An open strain wave reducer sits behind the wall of a robot's shoulder casting. This part closes its front, centres it in the wall, and holds the front bearing and seal of its input shaft.

Z = 0 is the reducer's face, Z positive outward.

- Reducer: recess 88 mm in diameter, 7 mm deep; sixteen M5 threads on a 100 mm circle.
- Wall: from Z = 0 to 12, with an 88 mm bore, sixteen 5.5 mm holes and a faced seat 112.5 mm across.
- Shaft: takes a 6810 bearing (50 × 65 × 7) from Z = 8.5 to 15.5, and runs in a 50 × 60 × 4 lip seal outside it.
- A pulley starts at Z = 21.5.
- Belt pull on the bearing about 400 N at 2,930 rpm; the joint's peak torque is 433 N m.
- Grease must stay in for life, and the bearing must be changeable with the joint in place.
- Quantity: 300 a year.

One turned piece can do all three jobs, since every surface shares the shaft's axis. Aluminium 6061 is ample for 400 N, and turning holds the fits.

A spigot of 87.98 mm slides through the wall and 6.8 mm into the reducer's recess, so wall and reducer line up on the same diameter. It isn't pressed in: a press fit would squeeze the bearing seat, bored to 65.02 mm so that the outer ring slides. An O-ring in a groove on the spigot keeps the grease in.

The flange is 110.5 mm across and 3 mm thick, and the reducer's own sixteen screws clamp it. At 433 N m each screw carries 433 / 0.05 / 16 = 541 N, held by friction.

Outside the bearing come a 1.5 mm shoulder and the seal's 60 mm seat. The nose ends at Z = 21, half a millimetre short of the pulley. With the arm propped, then the belt, the pulley and the screws taken out, the cap draws off and frees the bearing; the pulley is too wide to pass through the cap's 58 mm shoulder.

CAD program (FreeCAD, mm):

```python
"""Front cap 32."""

import math
import FreeCAD as App
import Part
from FreeCAD import Vector

LEAD = 0.5
SLIP = 0.02
CLEAR = 5.5
HEAD = 8.5

# Open hollow strain wave unit; the circular spline's face is at z = 0.
# The front cap is its pilot, and enters the spline by recess; its seal ends at z = nose.
SPLINE_PCD = 100
SPLINE_SCREWS = 16
PILOT = 88
RECESS = 7
NOSE = 21
CAP_RING = 1.5

CAP_FLANGE = 3
CAP_NOSE_WALL = 4
RING_SHOULDER = 1.5
END_FLOAT = 0.2
INPUT_SEAL_RISE, INPUT_SEAL_WIDTH, SEAL_STOP = 5, 4, 1  # section of the input shafts' lip seals, and the shoulder behind them
BEARING = (50, 65, 7)  # 6810
O_RING_MIDDLE = 0.39  # of the cord; the groove is twice as deep
O_RING_GROOVE = 2.15  # width for the cord, on a spigot
SPLINE_SEAT = 62
J2_SCREW_SEAT = 74


def polar(radius, angle):
    return radius * math.cos(math.radians(angle)), radius * math.sin(math.radians(angle))


def bolt_circle(pcd, count, half_step=False):
    return [polar(pcd / 2, (k + half_step / 2) * 360 / count) for k in range(count)]


def chamfered(profile):
    """A profile of (r, z) corners; a third number chamfers that corner."""
    points = []
    for before, (r, z, *size), after in zip(profile[-1:] + profile, profile, profile[1:] + profile[:1]):
        for other in (before, after) if size else ():
            share = size[0] / math.dist((r, z), other[:2])
            points.append((r + (other[0] - r) * share, z + (other[1] - z) * share))
        points += [] if size else [(r, z)]
    return points


def turned(profile):
    points = [Vector(r, 0, z) for r, z in chamfered(profile)]
    face = Part.Face(Part.makePolygon(points + points[:1]))
    return face.revolve(Vector(0, 0, 0), Vector(0, 0, 1), 360)


def cap_bore(outer_end, inner_end):
    """The inside of a cap from its outer end: the seal's seat, a shoulder, and the bearing's seat."""
    seal, seat = BEARING[0] / 2 + INPUT_SEAL_RISE, (BEARING[1] + SLIP) / 2
    floor = outer_end - INPUT_SEAL_WIDTH
    shoulder = floor - RING_SHOULDER
    return [(seal, outer_end, LEAD), (seal, floor), (seal - SEAL_STOP, floor, 0.2),
            (seal - SEAL_STOP, shoulder, 0.2), (seat, shoulder), (seat, inner_end, 0.3)]


def front_cap():
    """Slides through the link's wall into the circular spline, and centres it; the spline screws clamp its flange."""
    wall, spigot = J2_SCREW_SEAT - SPLINE_SEAT, (PILOT - SLIP) / 2
    flange, tip = (SPLINE_PCD + HEAD + 2) / 2, END_FLOAT - RECESS
    face, nose = wall + CAP_FLANGE, BEARING[1] / 2 + CAP_NOSE_WALL

    # root radius, middle and width of the O-ring's groove on the outside
    root, middle, width = PILOT / 2 - 2 * O_RING_MIDDLE * CAP_RING, -0.4 * RECESS, O_RING_GROOVE
    groove = [(spigot, middle - width / 2), (root, middle - width / 2),
              (root, middle + width / 2), (spigot, middle + width / 2)]

    cap = turned([(spigot, tip, LEAD), *groove, (spigot, wall),
                  (flange, wall, 0.3), (flange, face, 0.3),
                  (nose, face), (nose, NOSE, LEAD),
                  *cap_bore(NOSE, tip)])

    # spline screws
    holes = [Part.makeCylinder(CLEAR / 2, CAP_FLANGE + 1, Vector(x, y, wall - 0.5))
             for x, y in bolt_circle(SPLINE_PCD, SPLINE_SCREWS, True)]
    return cap.cut(holes)


result = front_cap()
Part.show(result)
```
